Ribs like this one, eight to a fan, carry the rim of an open rear guard; 800,000 are needed a year. Distances run back from the guard's joint plane, and radii from the fan's axis. Each rib is resistance welded to three things: a steel centre plate of 52 mm radius with its front face at 51.5 mm, a 4 mm wire ring of 137 mm radius whose front touches the same level, and the inside of a 4 mm wire rim, at 219.5 mm radius and 0 to 4 mm back. Screw heads on the plate reach out to 36 mm radius. The propeller sweeps 200 mm radius and reaches 32 mm back, and needs about 10 mm of air round it. Its blades reach that far back only within 180 mm radius: they slope forward to 22 mm back at 190 mm, and lie ahead of the joint plane at 200 mm. In the worst case one rib alone takes a 40 N push along the axis at the rim. Indoor use, dusty.

The push bends the rib most at the plate's edge, 169.5 mm inward from the rim: 40 N × 169.5 mm = 6.8 N m. Flat wire of 3 × 7 mm on edge has a section modulus of 24.5 mm³ and sees 277 MPa. Laid flat it would see about 650 MPa. S235 would yield even on edge, so the wire is S355.

The rib is cut and bent from coil in one plane. It runs straight out at one level, resting on both plate and ring, then turns forward to end inside the rim. The bend's 40 mm radius is large because the wire is bent on edge. The inner end starts at 38 mm radius, clear of the screw heads, with 14 mm on the plate for the weld. The front edge lies 44.5 mm back, which leaves the propeller 12.5 mm. Powder coat follows after welding.

CAD program (OpenSCAD, mm):

```openscad
// Rear rib. Z runs forward along the fan's axis from the joint plane, so distances back are negative.

$fn = 192;

RIM_R = 223.5;
REAR_RIM_D = 4;
RIB_W = 3;

// flat wire on edge; depth and dish
RIB_H = 7;
RIB_START = 38;
RIB_BEND = 40;
RIB_END = -0.5;
REAR_Z = -48;

RIB_R = RIM_R - REAR_RIM_D - RIB_H / 2;

// points of the bend at radius r, from angle a0 to a1
function bend(r, a0, a1) = [
    for (i = [0 : $fn / 4])
        let (a = a0 + (a1 - a0) * i / ($fn / 4))
        [RIB_R - RIB_BEND + r * cos(a), REAR_Z + RIB_BEND + r * sin(a)]
];

// side view, x outward and y along the fan's axis
module profile() {
    polygon(concat(
        [[RIB_START, REAR_Z - RIB_H / 2]],
        bend(RIB_BEND + RIB_H / 2, -90, 0),
        [[RIB_R + RIB_H / 2, RIB_END], [RIB_R - RIB_H / 2, RIB_END]],
        bend(RIB_BEND - RIB_H / 2, 0, -90),
        [[RIB_START, REAR_Z + RIB_H / 2]]
    ));
}

rotate([90, 0, 0])
    linear_extrude(height = RIB_W, center = true)
        profile();
```
